At the far end of a sampler's sideways drive, an XL toothed belt (5.08 mm pitch, 6.4 mm wide) turns back round this wheel, which must match the drive pulley's 11 teeth. Heights count from the belt's middle, up positive: two 684 ball bearings (4 × 9 × 4 mm) sit on a fixed axle from −4.5 to +3.5; above them a post starts 5.6 mm across and widens at 45° from +5.5; and a loose steel ring, 20 mm across, 0.8 mm thick with an 11.7 mm hole, has to be held against the lower end of the teeth to guide the belt. The wheel turns in a notch 25 mm wide, at up to 215 rpm with 44 N in each strand, and we build 200 a year.

Eleven XL teeth give a rim of 17.28 mm. The toothed face is 7.4 mm wide, which leaves the belt 0.5 mm on each side. Aluminium is enough for 88 N on the bearings, and 2.5 mm remains between the grooves' floor and the bearing seat.

The upper flange, 20 mm across, is turned in one with the wheel. The lower end has to stay open so that the grooves can be milled from there, and that is why the second flange is a loose ring. It goes over an 11.6 mm spigot, whose end is rolled out to 12.5 mm and holds it for good.

Both bearings press into one 8.99 mm seat from below, against a lip with an 8 mm hole. The lip touches only the outer ring and clears the post. Seat, spigot and rim are turned in one chucking, so the belt runs true.

CAD program (CadQuery, mm):

```python
"""X idler."""

import math
import cadquery as cq


class Belt:
    """A trapezoidal toothed belt to ISO 5296, and its pulley groove to ISO 5294."""

    def __init__(self, pitch, groove, root, flank, cord=0.254):
        self.pitch = pitch
        self.groove = groove
        self.root = root  # the groove's floor is one radius
        self.flank = flank
        self.cord = cord

    def pitch_r(self, teeth):
        return teeth * self.pitch / (2 * math.pi)

    def rim_r(self, teeth):
        return self.pitch_r(teeth) - self.cord


XL = Belt(pitch=5.08, groove=1.65, root=1.05, flank=25)
X_TEETH = 11
BEARING_PRESS = 0.01
B684 = (4, 9, 4, 5.6)
X_FACE, X_FLANGE_D, X_FLANGE_T = 3.7, 20, 0.8
X_IDLER_H, X_IDLER_TOP, IDLER_LIP_D = X_FACE + X_FLANGE_T, X_FACE + 2, 8
SPIGOT_D = 11.6  # carries the idler's lower flange, and its end is rolled over it
SPIGOT_ROLLED = (12.5, 0.5)


def turned(profile):
    """Revolves (diameter, z) corners about z."""
    return (
        cq.Workplane("XZ")
        .polyline([(d / 2, z) for d, z in profile])
        .close()
        .revolve(360, (0, 0, 0), (0, 1, 0))
    )


def groove(belt, teeth, low, high):
    """The pulley groove that lies on +x."""
    flank, mouth = math.radians(belt.flank), belt.rim_r(teeth) + 0.6
    floor = belt.rim_r(teeth) - belt.groove
    centre = floor + belt.root
    apex = centre - belt.root / math.sin(flank)
    half = (mouth - apex) * math.tan(flank)
    x, y = centre - belt.root * math.sin(flank), belt.root * math.cos(flank)
    return (
        cq.Workplane("XY", origin=(0, 0, low))
        .moveTo(mouth, half)
        .lineTo(x, y)
        .threePointArc((floor, 0), (x, -y))
        .lineTo(mouth, -half)
        .close()
        .extrude(high - low)
    )


def cut_teeth(body, belt, teeth, low, high):
    tool = groove(belt, teeth, low, high)
    for k in range(teeth):
        body = body.cut(tool.rotate((0, 0, 0), (0, 0, 1), 360 * k / teeth))
    return body


X_RIM_D = 2 * XL.rim_r(X_TEETH)


def idler_bore(low, lip, high, seat, mouth):
    """An idler hangs on its bearings by the lip at the top of its bore."""
    return [(IDLER_LIP_D, high), (IDLER_LIP_D, lip), (seat, lip), (seat, low + mouth), (seat + 2 * mouth, low)]


def x_idler_profile(end):
    """Outside and bore, with this end to the spigot."""
    d, high = end
    low = -X_IDLER_H - high
    return ([(d, low), (d, -X_IDLER_H), (SPIGOT_D, -X_IDLER_H), (SPIGOT_D, -X_FACE), (X_RIM_D, -X_FACE),
             (X_RIM_D, X_FACE), (X_FLANGE_D, X_FACE), (X_FLANGE_D, X_IDLER_TOP)],
            idler_bore(low, 2 * B684[2] - X_IDLER_H, X_IDLER_TOP, B684[1] - BEARING_PRESS, high))


outside, bore = x_idler_profile(SPIGOT_ROLLED)
result = cut_teeth(turned(outside + bore), XL, X_TEETH, -X_FACE, X_FACE)
```
